A robot arm stands on a welded steel pedestal, and this part spreads the pedestal's load onto a concrete floor. Measured from its centre, it carries a square column 470 mm outside with a 10 mm wall, and eight upright gussets, 10 mm thick, that run from the column's faces out to 405 mm, two per side at ±150 mm. An emergency stop tips the pedestal with 30 kNm in any direction. Customers' floors take M24 anchors, set by hand to about ±3 mm, and the floor space is 1,000 × 1,000 mm. The cell is hosed down; 1,000 are needed a year.

The plate must hold the column down through anchors that a fitter can reach, and weld well. I take S235, plasma-cut from 20 mm plate and painted after welding.

It is 860 mm square, which leaves 25 mm beyond the gussets for their welds. Eight anchor holes lie 380 mm out, at the corners and the middles of the sides, so each is clear of the gussets at ±150 mm. They are 30 mm wide, which gives an M24 anchor 3 mm each way.

Tipping over a corner is worst. Its anchor takes 30 × 0.537 / (2 × 0.537² + 4 × 0.269²) = 19 kN. With a 217 mm lever to the column's corner and a strip twice as wide, that bends 20 mm steel to about 140 MPa, even without the gussets.

A 400 mm square window in the middle saves 25 kg. It still leaves 35 mm of plate inside the column's outer face.

CAD program (build123d, mm):

```python
"""Floor plate."""

import math
from typing import NamedTuple
from build123d import *

O, X, Y, Z = Vector(0, 0, 0), Vector(1, 0, 0), Vector(0, 1, 0), Vector(0, 0, 1)
CUT = Mode.SUBTRACT
PITCH = {3: 0.5, 4: 0.7, 5: 0.8, 6: 1, 8: 1.25, 10: 1.5, 12: 1.75, 16: 2, 20: 2.5}


class Holes(NamedTuple):
    """Holes that start at spots; way points out of the metal. A counterbore stands sink above them, and the drill's point tip below."""
    name: str
    spots: tuple
    way: Vector
    d: float
    depth: float
    thread: int = 0
    reach: float = 0
    sink_d: float = 0
    sink: float = 0
    reamed: bool = False
    fine: float = 0
    tip: float = 0

    @property
    def pitch(self):
        return self.fine or PITCH[self.thread]

    def moved(self, place):
        return self._replace(spots=tuple(point(place, s) for s in self.spots), way=heading(place, self.way))

    def mating(self, thick):
        """The same holes through the flange that lies on them."""
        return self._replace(way=-self.way, depth=thick + 1, tip=0)


class Seat(NamedTuple):
    """A round machined recess or face that stands height above its floor; cored is open already, and the mouth has a lead-in."""
    name: str
    floor: Vector
    way: Vector
    d: float
    height: float
    cored: float = 0
    mouth: float = 0


class Groove(NamedTuple):
    """A circlip's groove in a bore; it stands height above its floor."""
    name: str
    floor: Vector
    way: Vector
    d: float
    height: float


class Flat(NamedTuple):
    """A rectangular machined face, with corners of the cutter's radius."""
    name: str
    floor: Vector
    way: Vector
    length: float
    width: float
    height: float
    corner: float = 11


def across(way):
    return Y if abs(way.X) > 0.9 else X


def plane(origin, way, along=None):
    return Plane(origin, x_dir=along or across(way), z_dir=way)


def point(place, spot):
    return Vector(*(round(v, 6) for v in (place * Pos(spot)).position))


def heading(place, way):
    return Vector(*(round(v, 9) for v in (place * Pos(way)).position - place.position))


def grid(xs, ys, zs):
    return tuple(Vector(x, y, z) for x in xs for y in ys for z in zs)


def oblong(u0, u1, v0, v1, corner=0):
    return [(u0, v0, corner), (u1, v0, corner), (u1, v1, corner), (u0, v1, corner)]


LEAD = 0.8  # lead-in chamfers
FLOOR_PLATE, FLOOR_THICK = 860, 20
ANCHORS = grid((-380, 380), (-380, 0, 380), (0,)) + grid((0,), (-380, 380), (0,))


def corners(points):
    """The corners of a closed outline as (in, middle of the arc, out). A third number rounds a corner, or chamfers it if it is negative."""
    out = []
    for before, here, after in zip([points[-1], *points], points, [*points[1:], points[0]]):
        p, size = Vector(*here[:2]), here[2] if len(here) > 2 else 0
        a, b = (Vector(*before[:2]) - p).normalized(), (Vector(*after[:2]) - p).normalized()
        half = math.radians(a.get_angle(b)) / 2
        back = size / math.tan(half) if size > 0 else -size
        out.append((p + a * back, p + (a + b).normalized() * (size / math.sin(half) - size) if size > 0 else None, p + b * back))
    return out


def outline(points):
    turns = corners(points)
    with BuildSketch(mode=Mode.PRIVATE) as sketch:
        with BuildLine():
            for (start, middle, end), following in zip(turns, [*turns[1:], turns[0]]):
                if middle is not None:
                    ThreePointArc(start, middle, end)
                elif start != end:
                    Line(start, end)
                if end != following[0]:
                    Line(end, following[0])
        make_face()
    return sketch.sketch


def level(axis, at):
    """The sketch plane across an axis: (y, z), (x, z) or (x, y)."""
    return Plane.YZ.offset(at) if axis == X else Plane.XZ.offset(-at) if axis == Y else Plane.XY.offset(at)


def slab(points, axis, start, end, edges=(0, 0), mode=Mode.ADD, at=O):
    """Extrudes an outline along an axis, and rounds the edges of its two ends."""
    with BuildPart(mode=Mode.PRIVATE) as block:
        extrude(Pos(at) * level(axis, start).location * outline(points), end - start, dir=axis)
        for index, radius in zip((0, -1), edges):
            if radius:
                fillet(block.faces().sort_by(Axis(O, axis))[index].edges(), radius)
    add(block.part, mode=mode)


def revolved(profile, centre=O, way=Z):
    with BuildPart(mode=Mode.PRIVATE) as body:
        revolve(Plane.XZ * outline(profile), Axis.Z)
    return plane(centre, way).location * body.part


def tube(bore, outer, start, end, edge=0):
    """The profile of a plain ring or, without a bore, of a pin."""
    return [(bore / 2, start, edge if bore else 0), (outer / 2, start, edge), (outer / 2, end, edge), (bore / 2, end, edge if bore else 0)]


def machine(*cuts):
    """Takes seats, flats and holes out of the piece."""
    pockets, drills = [], []
    for cut in cuts:
        if isinstance(cut, Flat):
            pockets.append(extrude(plane(cut.floor, cut.way) * outline(oblong(-cut.length / 2, cut.length / 2, -cut.width / 2, cut.width / 2, cut.corner)), cut.height, dir=cut.way, mode=Mode.PRIVATE))
        elif isinstance(cut, Groove):
            drills.append(revolved(tube(0, cut.d, 0, cut.height), cut.floor, cut.way))
        elif isinstance(cut, Seat):
            r = cut.d / 2
            mouth = [(r, cut.mouth - LEAD), (r + LEAD + cut.height - cut.mouth, cut.height)] if cut.mouth else [(r, cut.height)]
            pockets.append(revolved([(0, 0), (r, 0), *mouth, (0, cut.height)], cut.floor, cut.way))
    for cut in (c for c in cuts if isinstance(c, Holes)):
        r = (cut.thread or cut.d) / 2
        thread = [(cut.d / 2, -cut.reach), (r, -cut.reach)] if cut.thread else []
        top = [(r, 0), (cut.sink_d / 2, 0), (cut.sink_d / 2, cut.sink), (0, cut.sink)] if cut.sink else [(r, 0), (0, 0)]
        drill = revolved([(0, -cut.depth - cut.tip), (cut.d / 2, -cut.depth), *thread, *top], O, cut.way)
        drills += [Pos(spot) * drill for spot in cut.spots]
    for tools in filter(None, (pockets, drills)):
        add(tools, mode=CUT)


def make_plate(points, thick, *cuts, windows=()):
    with BuildPart() as plate:
        slab(points, Z, 0, thick)
        for window in windows:
            slab(window, Z, -1, thick + 1, mode=CUT)
        machine(*cuts)
    return plate.part


result = make_plate(oblong(-FLOOR_PLATE / 2, FLOOR_PLATE / 2, -FLOOR_PLATE / 2, FLOOR_PLATE / 2, 20), FLOOR_THICK, Holes('anchors', tuple((s + Z * FLOOR_THICK for s in ANCHORS)), Z, 30, FLOOR_THICK + 1), windows=[oblong(-200, 200, -200, 200, 40)])
```
